- Purpose: press a stack of soft copper leaves against a busbar for years, warm, after the copper has lost its own spring.
- Datum: the bar's seat plane and top edge; it works inside the folded leaves, in front of the plane.
- Upper bearing: the hollow of the innermost leaf's crown, inner radius 4.6 mm, 4 mm below the edge. Its surface lies 1.1 mm in front of the plane with no bar.
- Lower bearing: the leaf's flat leg, 19.6 mm in front of the plane. A round pip, 3 mm across and 0.45 mm high, stands on it 5 mm below the edge.
- A conductor's end stands on the same leg, 1.5 mm below the edge.
- Stop: with no bar, the outermost leaf's tip bears on the adapter's plastic foot, 0.2 mm above the edge and 0.4 mm behind the plane. This holds the crown in its place against the spring.
- Travel: the bar presses the crown down 1.1 mm.
- Force: about 56 N on the bar, and still over 30 N with no bar.
- Room: leaves 16.5 mm wide, closed 32 mm below the edge. Put in from the side.
- 60,000 a year.

Force must last while warm, so the spring is hard 301 stainless and carries no current by intent. It is a hairpin that follows the leaves' fold: a flat leg, a loop and a ramp, at 39 degrees when free and about 28 when it sits, ending in a crown of 4 mm outer radius that nests in the 4.6 mm hollow.

The strip is 0.8 x 16 mm, nearly the leaves' full width, so the crown is pressed evenly. From crown to loop the lever is 23.3 mm: 56 × 23.3 / (16 × 0.8² / 6) = 765 MPa, within reach of hard-rolled strip. Both inner radii are 3.2 mm, four thicknesses.

Most of the deflection is preload. The spring is formed wider than it sits and squeezed to go in, so losing a few tenths of a millimetre to wear or creep costs only part of the force.

The model draws the free shape, to which the spring is formed. The hairpin's rate is about 12 N/mm, so a spring formed to the shape in which it sits would give 1.1 × 12 = 13 N on the bar, not 56 N, and nothing off it. 56 N takes 56 / 12 = 4.7 mm, so the free crown stands 4.7 − 1.1 = 3.6 mm farther from the leg than it sits. Bending the loop 11 degrees less does this: the ramp is 22.4 mm long, and 22.4 × (sin 39° − sin 28°) = 3.6 mm. With no bar, 3.6 × 12 = 43 N remains, over the 30 N needed.

A 3.2 mm hole drops over the pip and keeps the leg in place, 0.2 mm short of the conductor. Pierced, cropped and formed strip needs no further work beyond tumbling its edges.

The model, in FreeCAD:

```python
"""Backing spring, drawn free, as it is formed. To go in, its crown is squeezed 3.6 mm towards its leg. Sits on the pip and nests in the crown. It gives the leaves their force, and off the bar holds the outermost leaf's tip on the foot.

The origin lies in the bar's seat plane, 1 mm above the bar's top edge; y points up and z back towards the bar.
"""

import FreeCAD as App
import Part
from FreeCAD import Vector
from math import copysign, cos, radians, sin

PLAY = 0.2
RAIL_Z = -22
LAP_Y = -2.5
CONTACT_T = 0.8
CROWN_Y = -5
CROWN_Z = 1.3
TIP_SLOPE = 15
COPPER_LEAVES = 3
BACKING_W, BACKING_T, BACKING_R, BACKING_RAMP, BACKING_TIP_L = 16, 0.8, 4, 28, 1.5
BACKING_OPEN = 11  # degrees by which the loop is formed wider than it sits: the preload, 3.6 mm at the crown
PIP_Y = -6
PIP_D = 3
LAP_T = COPPER_LEAVES * CONTACT_T
COPPER_Z = RAIL_Z + LAP_T


def along(heading):
    """Unit vector in the YZ plane, at an angle from +y."""
    return Vector(0, cos(radians(heading)), sin(radians(heading)))


def strip(start, flats, bends, t, width, heading=180):
    """A bent strip, whose middle line begins at start (y, z)."""
    point = Vector(-width / 2, *start)
    # Points of the middle line with their headings: the ends of each flat, and one halfway round each bend
    path = [(point, heading), (point + along(heading) * flats[0], heading)]
    for (angle, radius), length in zip(bends, flats[1:]):
        point, heading = path[-1]
        turn = copysign(90, angle)
        centre = point + along(heading + turn) * (radius + t / 2)
        for h in (heading + angle / 2, heading + angle):
            path.append((centre - along(h + turn) * (radius + t / 2), h))
        point, heading = path[-1]
        path.append((point + along(heading) * length, heading))

    # Out along one side and back along the other
    out = [p + along(h + 90) * (t / 2) for p, h in path]
    back = [p - along(h + 90) * (t / 2) for p, h in reversed(path)]
    edges = []
    for side, other in ((out, back), (back, out)):
        edges.append(Part.makeLine(side[0], side[1]))
        for i in range(1, len(side) - 1, 3):
            edges.append(Part.Arc(side[i], side[i + 1], side[i + 2]).toShape())
            edges.append(Part.makeLine(side[i + 2], side[i + 3]))
        edges.append(Part.makeLine(side[-1], other[0]))
    return Part.Face(Part.Wire(edges)).extrude(Vector(width, 0, 0))


def hairpin(t, inset, loop_r, crown_r, ramp, leg_end, tip):
    """Start, flats, bends and thickness of a free strip that, once squeezed, lies so far inside the outermost leaf's leg and crown."""
    floor, top, slope = RAIL_Z + inset, CROWN_Z - inset, radians(ramp)
    ramp_l = (top - crown_r * (1 - cos(slope)) - floor - loop_r * (1 + cos(slope))) / sin(slope)
    loop_y = CROWN_Y - (crown_r - loop_r) * sin(slope) - ramp_l * cos(slope)
    return (leg_end, floor + t / 2), (leg_end - loop_y, ramp_l, tip), ((ramp - 180 + BACKING_OPEN, loop_r - t), (-ramp - TIP_SLOPE, crown_r - t)), t


BACKING_PATH = hairpin(BACKING_T, LAP_T, BACKING_R, BACKING_R, BACKING_RAMP, LAP_Y - PLAY, BACKING_TIP_L)

spring = strip(*BACKING_PATH, BACKING_W)
hole = Part.makeCylinder((PIP_D + PLAY) / 2, BACKING_T, Vector(0, PIP_Y, COPPER_Z))

result = spring.cut(hole)
Part.show(result)
```
